A drone's 2.5 kg battery, about 200 x 95 mm, is strapped to this plate, which slides in from the front and locks. Measure from the centre of the deck below. Two rails, 160 mm long, have grooves 2.3 mm high whose floors lie 74.8 mm out and whose lips end 72 mm out; the grooves start 4 mm above the deck and flare at their ends. Two posts stop the plate 108 mm behind the centre. The plate carries two M6 spring plungers whose pins drop into holes in the deck, 76.5 mm out and 108 mm ahead. The deck ends 115 mm ahead. Straps are 20 mm wide, and packs vary in size. Users change packs outdoors by hand. Build quantity is 300 a year.

Between the rails the plate is a short beam, loaded over the pack's 95 mm at its middle: 25 N x (149 mm / 4 - 95 mm / 8) = 634 N mm. Along a line of five strap slots 113 mm of the length is left, and 2 mm sheet sees about 8 MPa there. I rout it from 2 mm phenolic laminate, which slides in the 2.3 mm grooves.

The plate is 149 mm wide, so each edge sits 2.5 mm inside a lip with 0.3 mm of side play. It runs 223 mm, from the rear posts to the deck's front edge. The plungers lie further out than the grooves allow, so ahead of the rails the plate widens to 166 mm, with a 6.2 mm hole in each ear.

Seventy-four slots, 22 x 3 mm, stand in five rows at a pitch of 8 mm, so a 20 mm strap can sit close to packs of different widths. An 18 x 6 mm slot at the front gives a fingertip hold. The lower rim has a 0.5 mm chamfer, to climb the grooves' flared mouths.

CAD program (build123d, mm):

```python
"""Battery plate. x and y run from the deck's centre, with the front toward -Y; z = 0 is the plate's underside, 4 mm above the deck."""

from build123d import *

M25, M3, M6 = 2.5, 3, 6
CLEAR = {M25: 2.7, M3: 3.2, M6: 6.2}
SHEET = 2
DECK_HALF_Y = 115
HANGER_T = 6
HANGERS = [(x * 79.5, y * 52, 90) for x in (-1, 1) for y in (-1, 1)] + [(x * 30, 111, 0) for x in (-1, 1)]
TRAY_HALF = 74.5
TRAY_EAR = 83
TRAY_EAR_BACK = -99
TRAY_CHAMFER = 0.5  # under the rim, to climb the rails' mouths
TRAY_BACK = HANGERS[-1][1] - HANGER_T / 2
STRAP_W, STRAP_L, STRAP_ROW, STRAP_PITCH, STRAP_FIRST = 3, 22, 42, 8, 18
STRAP_SLOTS = [(s * (STRAP_FIRST + STRAP_PITCH * i), STRAP_ROW * j) for j in range(-2, 3) for s in (-1, 1) for i in range(-1 if abs(j) == 2 else 0, 7)]
GRIP_SLOT_Y = -102
PLUNGERS = [(-76.5, -108), (76.5, -108)]


def outline(corners):
    """A polygon through corners (x, y) or (x, y, radius)."""
    with BuildSketch(mode=Mode.PRIVATE) as s:
        with BuildLine():
            Polyline([c[:2] for c in corners], close=True)
        make_face()
        for c in corners:
            if len(c) > 2:
                fillet(s.vertices().sort_by_distance((*c[:2], 0))[0], c[2])
    return s.sketch


def holes(points, d):
    with Locations(*points):
        Circle(d / 2, mode=Mode.SUBTRACT)


side = [(TRAY_HALF, TRAY_BACK, 3), (TRAY_HALF, TRAY_EAR_BACK, 2), (TRAY_EAR, TRAY_EAR_BACK - 3, 4), (TRAY_EAR, -DECK_HALF_Y, 5)]
plan = outline([*side, *[(-x, y, r) for x, y, r in reversed(side)]])
with BuildPart() as p:
    with BuildSketch():
        add(plan)
        with Locations(*STRAP_SLOTS):
            SlotOverall(STRAP_L, STRAP_W, rotation=90, mode=Mode.SUBTRACT)
        with Locations((0, GRIP_SLOT_Y)):
            SlotOverall(18, 6, mode=Mode.SUBTRACT)
        holes(PLUNGERS, CLEAR[M6])
    extrude(amount=SHEET)
    chamfer(p.faces().sort_by(Axis.Z)[0].outer_wire().edges(), TRAY_CHAMFER)

result = p.part
```
